Design the aisle-side panel of a fan-cooled power supply. Its front is the plane y = 0; x runs from the case's left, z from its underside, in mm.
- Side walls: inner faces at x 0.8 and 94.2, with M3 screws at y 7.8, z 32.5.
- Top: flush at z 40, meeting a bridge at y 4.2. The bridge's legs, tapped for the side screws, stand 0.8 inside the walls.
- Below: a shelf 1.2 thick, with slots for 6 wide tongues at x 20, 56 and 84. Its side ears stand behind the panel up to z 12. Its side rims, 4.5 high and rising to z 6 at the ears, pass the panel's lower corners; with their bends they take 2.2 from each wall.
- Mains inlet: snaps into a 27.5 × 20 hole in 0.8 sheet, centre x 70, z 21.7; flange 30.5 × 24.
- Two lamp holders: 4.5 holes at x 14.15 and 33.65, z 31.4; rims 6.2.
- A latch stem passes at z 13.3 to 25.3, beside the right wall. It moves left and must be stopped at x 86.8.
- Exhaust: 3.2 l/s, through openings of 5 at most.
- Black, but earthed to the walls. 60,000 a year.

The inlet's snaps set the sheet at 0.8 mm. I use S355 steel, stamped in a progressive die and painted black, with the ears masked so that they earth against the walls.

Whatever the inlet, lamps and latch leave free becomes honeycomb. Hexagons 3.1 mm across flats at 3.9 mm pitch leave webs of 0.8 mm, one sheet thickness, and open (3.1 / 3.9)² = 63% of the field. They measure 3.6 mm across corners, inside the 5 mm limit. The lowest row runs on under the inlet. On the left the field begins at x 3.8, which keeps the 0.8 mm web there too. From x 3.3, which would be enough for the ear's bend, the vent at z 28 would come within 0.3 mm of the slit under the ear, and the one at z 7.6 within 0.4 mm of the cut-out for the shelf's rim.

Two ears fold back inside the walls above z 27 and take the side screws. Three tenons drop into the shelf's slots, so the lower edge needs no screws, and the shelf's ears back the panel when a plug is pushed in. The latch passes through a notch, open to the right, from z 12 to 27; its left edge at x 86.8 is the stop. Beside the stem the notch alone would stay open 6.9 × 15, which misses the 5 mm limit: a 12 mm test finger couldn't enter, but a wire could. A fixed screen across the back would bar the stem, which runs on into the case. So a flap of flame-retardant polypropylene film, 0.25 thick, covers the opening. It is a piece of its own, which the program builds as `film`, apart from the steel panel in `result`. It is glued to the panel's back beside and below the notch, creased along the notch's left edge, and leans back at 45° against the stem, so that it folds back as the stem moves left. Above and below the flap a triangle stays open behind the panel, with sides of 6.9, 6.9 and 9.8; the thickest rod that passes is 6.9 + 6.9 − 9.8 = 4.0 mm, inside the limit. That holds only while nothing presses on the flap: a wire pushed against it from the front folds it back, as the stem does, and still gets in. While the latch is held, to draw the module out, the limit is still missed: a gap of 6.9 then opens on the stem's right. When the panel is slid over the latch, the flap must be held back toward the inlet, or the latch's finger tab pushes it out through the notch. The flap must be tried over the stem's full stroke.

The model, in CadQuery:

```python
"""Front face. The vented face: two ears hold it above, three tenons below."""

import math

import cadquery as cq

W = 95
H = 40
T, R = 0.8, 0.8  # sheet and its inside bend radius
BEND = T + R
RELIEF = 0.6  # a cut-out runs this far past a bend
GAP = 0.2  # between edges that meet
BAND = 4.2
EAR_END = 11.4
UPPER_SCREW = (7.8, 32.5)
VENT_AF, VENT_PITCH, VENT_RISE = 3.1, 3.9, 3.4
VENT_EDGE = 3.3  # the vents keep one thickness from the ears' bends
VENT_LEFT = 2 * T + BEND + RELIEF  # and on the left also from the cut-outs under the ear and at the shelf's rim
VENT_X, VENT_Z, VENT_COLUMNS, VENT_ROWS = 4.4, 34.8, 24, 10  # first hole, at the upper left
LAMP_XS = (14.15, 33.65)
LAMP_Z = VENT_Z - VENT_RISE
LAMP_HOLE = 4.5
INLET_X, INLET_Z = 70, 21.7
INLET_CUT = (27.5, 20)
INLET_FLANGE = (30.5, 24)
WINDOW_X, WINDOW_LOW, WINDOW_HIGH = 86.8, 12, 27  # the latch passes here
STEM_X = 93.7  # left side of the latch's stem at rest
FLAP_T, FLAP_LAND = 0.25, 2  # film behind the notch, and the width glued beside it, clear of the inlet's snap
FLAP_RIGHT, FLAP_LOW = 92.4, 7  # the film glued below the notch ends here, clear of the shelf's ear
TENON_XS, TENON_W = (20, 56, 84), 6  # the face stands in slots of the shelf
SHELF_T = 1.2
SHELF_RIM = 4.5


def block(xs, ys, zs):
    """A box between two values on each axis."""
    return cq.Workplane(origin=(xs[0], ys[0], zs[0])).box(
        xs[1] - xs[0], ys[1] - ys[0], zs[1] - zs[0], centered=False
    )


def cells(spots):
    """Whole hexagons, a corner up, through the sheet."""
    cell = (
        cq.Workplane("XZ")
        .polygon(6, VENT_AF / math.cos(math.radians(30)))
        .extrude(-T)
        .rotate((0, 0, 0), (0, 1, 0), 30)
        .val()
    )
    return cq.Workplane(
        obj=cq.Compound.makeCompound([cell.translate(cq.Vector(x, 0, z)) for x, z in spots])
    )


def vents():
    """The honeycomb's holes, cut short round the lamps and the inlet; the lowest row runs on under the inlet."""
    inlet_left, inlet_right = INLET_X - INLET_FLANGE[0] / 2, INLET_X + INLET_FLANGE[0] / 2
    field = (
        cq.Workplane("XZ")
        .moveTo(VENT_LEFT, 0)
        .rect(inlet_left - VENT_LEFT, H, centered=False)
        .extrude(-T)
    )
    for width, low in ((W - VENT_EDGE - inlet_right - 0.5, WINDOW_HIGH + 2.5), (VENT_PITCH, WINDOW_HIGH + 1)):
        field = field.union(block((W - VENT_EDGE - width, W - VENT_EDGE), (0, T), (low, low + H)))
    field = field.cut(
        cq.Workplane("XZ")
        .pushPoints([(x, LAMP_Z - 3.2 + 10 / 2) for x in LAMP_XS])
        .rect(2 * VENT_PITCH - T, 10)
        .extrude(-T)
    )
    *rows, lowest = [
        [(VENT_X + VENT_PITCH * (i - k % 2 / 2), VENT_Z - VENT_RISE * k) for i in range(VENT_COLUMNS)]
        for k in range(VENT_ROWS)
    ]
    holes = cells([spot for row in rows for spot in row]).intersect(field)
    holes = holes.solids().filter(lambda hole: hole.Volume() > 2 * T)
    return holes.add(cells([(x, z) for x, z in lowest if VENT_X < x < inlet_right]).solids())


def flap():
    """Film glued behind the notch; it leans back at 45 degrees against the latch's stem."""
    land, reach, slant = WINDOW_X - FLAP_LAND, STEM_X - WINDOW_X, FLAP_T * math.sqrt(2)
    film = (
        cq.Workplane("XY", origin=(0, 0, WINDOW_LOW + GAP))
        .moveTo(land, T)
        .lineTo(WINDOW_X, T)
        .lineTo(STEM_X, T + reach)
        .lineTo(STEM_X, T + reach + slant)
        .lineTo(WINDOW_X + FLAP_T - slant, T + FLAP_T)
        .lineTo(land, T + FLAP_T)
        .close()
        .extrude(WINDOW_HIGH - WINDOW_LOW - 2 * GAP)
    )
    for right, top in ((WINDOW_X - FLAP_T, WINDOW_HIGH - GAP), (FLAP_RIGHT, WINDOW_LOW - GAP)):
        film = film.union(block((land, right), (T, T + FLAP_T), (FLAP_LOW, top)))
    return film


inset = T + BEND + RELIEF
face = (
    cq.Workplane("YZ", origin=(inset, 0, 0))
    .moveTo(0, SHELF_T)
    .lineTo(0, H - BEND)
    .tangentArcPoint((BEND, H), relative=False)
    .lineTo(BAND, H)
    .lineTo(BAND, H - T)
    .lineTo(BEND, H - T)
    .tangentArcPoint((T, H - BEND), relative=False)
    .lineTo(T, SHELF_T)
    .close()
    .extrude(W - 2 * inset)
)
ears = (
    cq.Workplane("XY", origin=(0, 0, WINDOW_HIGH))
    .moveTo(T, EAR_END)
    .lineTo(T, BEND)
    .tangentArcPoint((T + BEND, 0), relative=False)
    .lineTo(W - T - BEND, 0)
    .tangentArcPoint((W - T, BEND), relative=False)
    .lineTo(W - T, EAR_END)
    .lineTo(W - 2 * T, EAR_END)
    .lineTo(W - 2 * T, BEND)
    .tangentArcPoint((W - T - BEND, T), relative=False)
    .lineTo(T + BEND, T)
    .tangentArcPoint((2 * T, BEND), relative=False)
    .lineTo(2 * T, EAR_END)
    .close()
    .extrude(H - BEND - RELIEF - WINDOW_HIGH)
)
face = face.union(ears)
face = face.union(block((T, W - T), (0, T), (SHELF_RIM + 1.7, WINDOW_HIGH - 1)))
face = face.cut(block((WINDOW_X, W), (0, T), (WINDOW_LOW, WINDOW_HIGH)))
for x in TENON_XS:
    face = face.union(block((x - TENON_W / 2, x + TENON_W / 2), (0, T), (GAP, SHELF_T)))

screws = cq.Workplane("YZ").center(*UPPER_SCREW).circle(3.6 / 2).extrude(W)
inlet = cq.Workplane("XZ").center(INLET_X, INLET_Z).rect(*INLET_CUT).extrude(-T).edges("|Y").fillet(2)
lamps = cq.Workplane("XZ").pushPoints([(x, LAMP_Z) for x in LAMP_XS]).circle(LAMP_HOLE / 2).extrude(-T)
face = face.cut(screws).cut(inlet).cut(lamps)

film = flap()  # a piece of its own, glued to the panel's back

result = face.cut(cq.Workplane(obj=cq.Compound.makeCompound(vents().vals())))
```
